- Round cap that marks the ankle on each side of a toy robot's shins: four a robot, 800,000 a year.
- Seat on the shin: flat, 18.2 mm across, slightly raised. Its upper edge leans inward by 10° from square to the ankle's axis.
- Hole in the seat's middle, along the ankle's axis: 3.3 across and 6 deep, blind, with a flat on its upper side 1.06 from the centre.
- The hole lies inside the pin on which the ankle turns, so nothing may get past its floor.
- Carries no load, but a child will pick at it, and it mustn't come off.
- Fitted by hand before the leg is closed.

A small cap within a child's reach is best fixed for good, so it is cemented, on both its flat back and its peg. It is moulded in black ABS.

The disc is 18 mm across and fills the seat. Its peg follows the hole, not the disc, so the two stand 10° out of square. That only works in one position, and the flat on the peg sets it: the cap can't be cemented in with its lean the wrong way round. All four seats lean alike, so a single piece fits them all.

The peg is 3.2 mm thick, which leaves a thin film of cement round it. It is 3.5 mm long, so 2.5 mm of the hole stays free below it for the surplus, away from the running ankle. A chamfer at the tip helps it in. The face has a low rim, a shallow groove and a slightly domed middle, 2.4 mm at its thickest, so there is little edge to get a nail under.

The model, in CadQuery:

```python
"""Ankle disc."""

import math
import cadquery as cq

FIT_DRAFT = 0.6
LEAD_IN = 0.4
DISC_D = 18
DISC_TILT = 10
DISC_PEG = 3.2
DISC_FLAT = 1


def disc_peg(tip, root=0.8):
    """Its flat sets the disc's tilt. The hole for it is blind, so no cement reaches the ankle."""
    slope = math.tan(math.radians(FIT_DRAFT))
    base_r = DISC_PEG / 2 + (root - tip) * slope
    peg = (
        cq.Workplane("YZ")
        .polyline([(0, tip), (DISC_PEG / 2, tip), (base_r, root), (0, root)])
        .close()
        .revolve(360, (0, 0, 0), (0, 1, 0))
    )
    bottom, top = tip - 1, 2
    grow = (top - bottom) * slope
    flat = (
        cq.Workplane("XY", origin=(0, (DISC_FLAT + 3) / 2, bottom))
        .rect(6 + 2 * grow, 3 - DISC_FLAT + 2 * grow)
        .workplane(offset=top - bottom)
        .rect(6, 3 - DISC_FLAT)
        .loft(ruled=True)
    )
    return peg.cut(flat)


r = DISC_D / 2
profile = (
    cq.Sketch()
    .polygon([
        (0, 0), (r, 0), (r - 0.3, 1.3), (r - 2, 1.5), (r - 2.3, 1.1),
        (r - 2.8, 2), (2.5, 2.4), (0, 2.4), (0, 0),
    ])
    .vertices(cq.selectors.NearestToPointSelector((r - 0.3, 1.3, 0)))
    .fillet(0.6)
    .reset()
    .vertices(cq.selectors.NearestToPointSelector((r - 2.8, 2, 0)))
    .fillet(1)
    .reset()
    .vertices(cq.selectors.NearestToPointSelector((2.5, 2.4, 0)))
    .fillet(20)
    .reset()
)

disc = (
    cq.Workplane("XZ")
    .placeSketch(profile)
    .revolve(360, (0, 0, 0), (0, 1, 0))
    .rotate((0, 0, 0), (1, 0, 0), -DISC_TILT)
    .union(disc_peg(-3.5))
    .faces("<Z")
    .edges()
    .chamfer(LEAD_IN)
)

result = disc
```
